The battery of an indoor robot is clamped down onto a steel tray, and something soft must lie between them.

- Battery: 122.4 × 244.4 mm underneath, edges rounded 4 mm, 5.4 kg.
- Tray: flat, with upturned ends 246 mm apart whose inner bends have a radius of 2.5 mm.
- Two rigid hold-downs fix the battery 3.5 mm above the tray. The part must fill that gap under pressure, so that nothing rattles and height tolerances are taken up.
- It stays on the tray when the battery is lifted out.
- One per robot, 300 a year.

A fixed 3.5 mm gap that must always stay under pressure asks for a material that can be squeezed well past the tolerances. I use 5 mm foam. Clamped to 3.5 mm it is compressed by 30%, and a battery that is half a millimetre low still leaves it pressed.

The pad is 112.4 × 224.4 mm. It ends 5 mm inside the battery's long sides and 10 mm inside its ends, so it keeps off the rounded edges and the tray's bends. On that area the battery's 53 N alone is only 2 kPa; the hold-downs supply the rest of the squeeze. How much that is depends on the foam, so its grade must be ordered: soft microcellular polyurethane that presses with about 10 kPa at 30%, and with a low compression set, as it stays squeezed for years. It pushes up with 250 N, of which the hold-downs bear 200 N. A 3 kPa foam would leave them only 23 N, and the battery could rattle on a bump; a firm 40 kPa sponge would load them with over 900 N.

It is a plain rectangle with 8 mm corners, laser cut from sheet without a tool. Adhesive keeps it on the tray when the battery is changed.

CAD program (FreeCAD, mm):

```python
"""Battery pad."""

import FreeCAD as App
import Part
from FreeCAD import Vector

BATTERY = (122.4, 244.4, 140)
BATTERY_PAD = 5


def oblong(width, height, r, thickness, x=0, y=0):
    """A plate centred on (x, y), with its upright edges rounded to r."""
    box = Part.makeBox(width, height, thickness, Vector(x - width / 2, y - height / 2, 0))
    upright = [e for e in box.Edges if e.BoundBox.ZLength > thickness / 2]
    return box.makeFillet(r, upright)


pad = oblong(BATTERY[0] - 10, BATTERY[1] - 20, 8, BATTERY_PAD)

result = pad
Part.show(result)
```
